This part carries the rollers of a peristaltic pump and is driven straight by a stepper motor. Datum: its underside, z = 0, on the shaft's axis; sizes in mm.
- Shaft: 5 diameter with a flat 2 from the axis, ending at z = 11. Torque 0.2 N m, up to 400 rpm, both ways. The rotor must not creep upward, and must come off for service.
- A fixed collar round the shaft, 8.4 across, rises to z = 2.
- Six rollers, 10 diameter and 13.2 long, centred at z = 9.75 on a circle of 29. They turn on hardened pins 3 × 20, which must stand parallel. Each roller is loaded by up to 40 N inward.
- A cap lies on top at z = 19.5, held by one central M4 screw; it has room for pin ends up to 1.5 high.
- Outside the rollers' length, stay within a radius of 18.5.
- Occasional splashes of ethanol or bleach.
- Yearly need: 5,000.

The rollers need support at both ends, so the rotor is a spool: two discs, 33 mm across and 3 mm thick at the middle, on a 13 mm hub. It is moulded in glass-filled PPS, with two slides for the waist. The discs' inner faces open outward by the draft. At their closest they are 13.5 mm apart, which gives a roller 0.3 mm of end play.

A D bore takes the torque on the shaft's flat. Its floor rests on the shaft's end and sets the height. A set screw in a brass insert then only has to stop the rotor lifting. A second insert, in the top of the hub, takes the cap's screw.

The axle seats are drilled and reamed to 2.98 mm after moulding, in line through both discs, for a press fit. They stop on a 0.7 mm floor, so a pin cannot drop out below. Only about 0.5 mm of rim would remain outside each seat, so a 2 mm notch opens it there. A recess clears the collar by 0.5 mm.

The part in build123d (millimetres):

```python
"""Rotor."""

from math import radians, tan
from build123d import *

DRAFT = 0.75
SLOPE = tan(radians(DRAFT))
UP = (Align.CENTER, Align.CENTER, Align.MIN)
DOWN = (Align.CENTER, Align.CENTER, Align.MAX)
M3 = 3
M3_CLEAR = 3.4
M4 = 4
INSERT_WALL, LOCK_INSERT_L, CAP_INSERT_L, MELT_ROOM = 0.5, 4, 6, 1
MOTOR_L = 48
SHAFT_D = 5
SHAFT_L = 18
SHAFT_FLAT = 2
BASE_T = 6.5
DECK_Z = MOTOR_L + BASE_T
DAM_D = 8.4
DAM_H = 2.5
ROLLERS = 6
ROLLER_CIRCLE = 14.5
NOTCH_W = 2
NOTCH_DEEP = 1.2
AXLE_SEAT = 2.98
AXLE_FLOOR = 0.7
ROTOR_GAP, ROTOR_H, DISC_D, DISC_T = 0.5, 19.5, 33, 3
ROTOR_Z = DECK_Z + ROTOR_GAP
HUB_D, BORE_PLAY, LOCK_Z, LOCK_PAD, LOCK_R = 13, 0.06, 7.5, 7.5, 8
BORE_DEEP = MOTOR_L + SHAFT_L - ROTOR_Z  # the bore's floor rests on the shaft's end and sets the rotor's height


def d_section(d, flat):
    """A circle with one flat, so far from its centre toward +y."""
    with BuildSketch() as outline:
        Circle(d / 2)
        with Locations((0, flat)):
            Rectangle(d, d, align=(Align.CENTER, Align.MIN), mode=Mode.SUBTRACT)
    return outline.sketch


def rotor_waist(reach):
    """The room between the discs, which opens by the draft toward +y and -y."""
    low, high, rise = DISC_T, ROTOR_H - DISC_T, reach * SLOPE
    with BuildPart() as waist:
        with BuildSketch(Plane.YZ):
            Polygon((0, low), (reach, low - rise), (reach, high + rise), (0, high), (-reach, high + rise), (-reach, low - rise), align=None)
        extrude(amount=reach, both=True)
    return waist.part


def hub_bores():
    """From below the room for the deck's collar and the shaft's D bore; from above the seat of the cap's insert."""
    with BuildPart() as bores:
        extrude(d_section(SHAFT_D + BORE_PLAY, SHAFT_FLAT + BORE_PLAY / 2), amount=BORE_DEEP)
        Cylinder(DAM_D / 2 + ROTOR_GAP, DAM_H, align=UP)
        Cylinder(M3_CLEAR / 2, ROTOR_H, align=UP)
        with Locations((0, 0, ROTOR_H)):
            Cylinder(M4 / 2 + INSERT_WALL, CAP_INSERT_L + MELT_ROOM, align=DOWN)
    return bores.part


machined = True

with BuildPart() as rotor:
    Cylinder(DISC_D / 2, ROTOR_H, align=UP)
    add(rotor_waist(DISC_D), mode=Mode.SUBTRACT)
    Cylinder(HUB_D / 2, ROTOR_H, align=UP)
    with Locations(Plane((0, LOCK_R, LOCK_Z), z_dir=(0, 1, 0))):
        Cylinder(LOCK_PAD / 2, LOCK_R, align=DOWN)
        CounterBoreHole(M3_CLEAR / 2, M3 / 2 + INSERT_WALL, LOCK_INSERT_L + MELT_ROOM, LOCK_R)
    add(hub_bores(), mode=Mode.SUBTRACT)
    with BuildSketch():
        with PolarLocations(DISC_D / 2, ROLLERS):
            Rectangle(2 * NOTCH_DEEP, NOTCH_W)
    extrude(amount=ROTOR_H, mode=Mode.SUBTRACT)
    if machined:
        with Locations((0, 0, ROTOR_H)), PolarLocations(ROLLER_CIRCLE, ROLLERS):
            Hole(AXLE_SEAT / 2, ROTOR_H - AXLE_FLOOR)

result = rotor.part
```
